We need 600 a year of a bell crank that turns a spool's axial motion into a gripper jaw's radial motion, at exactly twice the travel. Its datum is a 5 mm pivot pin, 20.5 mm off the spool's axis. At mid-stroke the jaw's 7 mm cross slot is centred 3 mm outward of the pin and runs from 17 to 24.5 mm forward of it, and the spool's 6 mm ring groove is centred 1.5 mm forward, with flanks from 6.5 to 12.5 mm off the axis. The jaw moves 4 mm each way. The lever lies in a greased slot 6 mm wide and may carry 266 N at the jaw and 532 N at the spool. It should yield about 2.7 kN/mm at the jaw, to share load with other, longer levers.

For the travel to stay at exactly 2:1, the two arms must be square to each other and 2:1 in length. With the jaw tip at 3 and 19.5 mm, the spool tip falls 9.75 mm inward and 1.5 mm forward, well onto the groove's flanks.

The lever is milled from 42CrMo4, hardened and ground. It is 5.9 mm thick for its 6 mm slot. Round tips of 6.9 and 5.9 mm roll and slide in their slots with 0.1 mm play.

The jaw arm is kept slim, tapering from 4.4 mm deep at the pivot to 2.6 mm behind the tip, so that it yields as much as the longer levers; the stiffness is still to be tested. Where it leaves the 11 mm hub's fillet, bending is 266 × 13.2 / (5.9 × 3.8² / 6) ≈ 250 MPa, which the hardened steel carries. Fillets of 2.2 mm ease the inner corners.

CAD program (build123d, mm):

```python
"""Short lever."""

import math
from build123d import *

RUN = 0.05  # play of a sliding fit
PIN_M6 = 0.008  # a dowel pin is this much over its size
SHORT_PIVOT_R = 20.5
SHORT_PIVOT_AT = 31
PIN_D = 5
JAW_R = (8.5, 38.5)
RATIO = 2
LEVER_T = 5.9
JAW_TIP_AT = 11.5
JAW_TIP_D = 7
SPOOL_TIP_D = 6
TIP_PLAY = 0.1  # the tips are hardened as milled
SHORT_HUB_R = 5.5
SHORT_ARMS = ((2.2, 1.3), (2.4, 1.7))
LEVER_FILLET = 2.2
JAW_MID = sum(JAW_R) / 2


def polar(radius, angle):
    return radius * math.cos(math.radians(angle)), radius * math.sin(math.radians(angle))


def lever_tips(pivot_r, pivot_at):
    """Centres of a lever's jaw tip and spool tip, from its pivot: outward, forward."""
    out, forward = JAW_MID - pivot_r, pivot_at - JAW_TIP_AT
    return (out, forward), (-forward / RATIO, out / RATIO)


SHORT_TIPS = lever_tips(SHORT_PIVOT_R, SHORT_PIVOT_AT)


def arm_corners(tip, root, neck):
    """A tapered arm between a circle round the pivot and the neck behind a tip."""
    way = math.degrees(math.atan2(tip[1], tip[0]))
    spread = math.degrees(math.acos((root - neck) / math.hypot(*tip)))
    right, left = (Vector(polar(1, way + side * spread)) for side in (-1, 1))
    return right * root, Vector(tip) + right * neck, Vector(tip) + left * neck, left * root


def jaw_arm(tip, root, neck, belly=None):
    """Corners of the arm that moves a jaw; a belly deepens it on the side of the spool."""
    *edge, last = arm_corners(tip, root, neck)
    if belly:
        way = Vector(tip).normalized()
        edge.append(Vector(tip) - way * belly[0] + Vector(-way.Y, way.X) * belly[1])
    return *edge, last


def is_notch(face, corner):
    """Whether metal fills more than half the turn round a corner."""
    return sum(face.is_inside(Vector(corner) + Vector(polar(0.1, angle))) for angle in range(0, 360, 10)) > 19


tips = SHORT_TIPS
hub_r = SHORT_HUB_R
arms = SHORT_ARMS
pin_d = PIN_D + PIN_M6
crop = SPOOL_TIP_D
belly = None

jaw_tip, spool_tip = tips
with BuildPart() as lever:
    with BuildSketch() as profile:
        Circle(hub_r)
        Polygon(*jaw_arm(jaw_tip, *arms[0], belly), align=None)
        Polygon(*arm_corners(spool_tip, *arms[1]), align=None)
        with Locations(jaw_tip):
            Circle((JAW_TIP_D - TIP_PLAY) / 2)
        with Locations(spool_tip):
            Circle((SPOOL_TIP_D - TIP_PLAY) / 2)
        fillet([v for v in profile.vertices() if is_notch(profile.face(), v)], LEVER_FILLET)
        with Locations((spool_tip[0] - crop, spool_tip[1])):
            Rectangle(SPOOL_TIP_D, SPOOL_TIP_D, align=(Align.MAX, Align.CENTER), mode=Mode.SUBTRACT)
        Circle((pin_d + RUN) / 2, mode=Mode.SUBTRACT)
    extrude(amount=LEVER_T / 2, both=True)

result = lever.part
```
